Where the cord leaves a hair straightener, the round tail of the body carries a bright trim ring. It has no mechanical duty beyond staying in place and feeling smooth in the hand.

Taking the body's shoulder as 0 and measuring toward the cord: the shoulder is 24 mm across. From 0 to 7.8 mm the tail is 21.7 mm across. A bead 22.5 mm across follows, up to 10.6 mm, and the tail then tapers to its end at 12 mm. The ring is fitted by hand over that end, before the cord goes in, and must not come back over the bead. Its outside should continue the shoulder's line.

It meets skin, hair products and ordinary knocks, and stays near room temperature. Annual need: 200,000, one per iron.

Chrome-plated ABS gives the bright surface at low cost, and a plain ring leaves the tool along its own axis.

The ring is 7.5 mm long, which leaves 0.3 mm in its groove. Its outside is 24.06 mm at the shoulder and tapers to 23.9 mm, so the draft is hidden in the line of the body. The bore is 21.8 mm at its narrow end, a loose fit on the tail, with a wall of about 1 mm.

To pass the 22.5 mm bead the bore must open by 0.7 mm. A closed ring would have to stretch by 3 %, which risks cracking the chrome. A 1 mm slit along its length lets it bend open instead, with a strain of roughly 0.13 % if it opens evenly (0.5 x 0.35/11.4²). It then closes behind the bead. The gate sits opposite the slit.

Plating builds up on square edges, and the hand would feel them. The outer edge toward the cord and the slit's two outer edges are therefore rounded to 0.3 mm. The outer edge at the shoulder stays square: the tool parts there, and the shoulder's own edge lies beside it.

CAD program (CadQuery, mm):

```python
"""Collar."""

import math
import cadquery as cq

TAIL_R = 12
COLLAR_L = 7.5
COLLAR_T = 1.1
COLLAR_SLIT = 1
COLLAR_EDGE_R = 0.3


def tan(angle):
    return math.tan(math.radians(angle))


def post(x, y, length, width, end, root, draft=0.5):
    """A rib with draft from its root, of these sizes at its free end."""
    height = end - root
    return (
        cq.Workplane("XY", origin=(x, y, root))
        .rect(length + 2 * height * tan(draft), width + 2 * height * tan(draft))
        .extrude(height, taper=draft)
    )


def peg(x, y, d, end, root, draft=0.6):
    """A round boss with draft from its root, d across at its free end."""
    height = end - root
    return (
        cq.Workplane("XY", origin=(x, y, root))
        .circle(d / 2 + height * tan(draft))
        .extrude(height, taper=draft)
    )


collar = (
    peg(0, 0, 2 * TAIL_R - 0.1, COLLAR_L, 0)
    .cut(peg(0, 0, 2 * (TAIL_R - COLLAR_T), COLLAR_L, 0))
    # the slit lets it spring over the tail's bead
    .cut(post(TAIL_R, 0, 6, COLLAR_SLIT, COLLAR_L + 1, -1))
    # the outside is rounded toward the cord and along the slit, where the hand meets its edges
    .faces(cq.selectors.AreaNthSelector(-1))
    .edges("not <Z")
    .fillet(COLLAR_EDGE_R)
)

result = collar
```
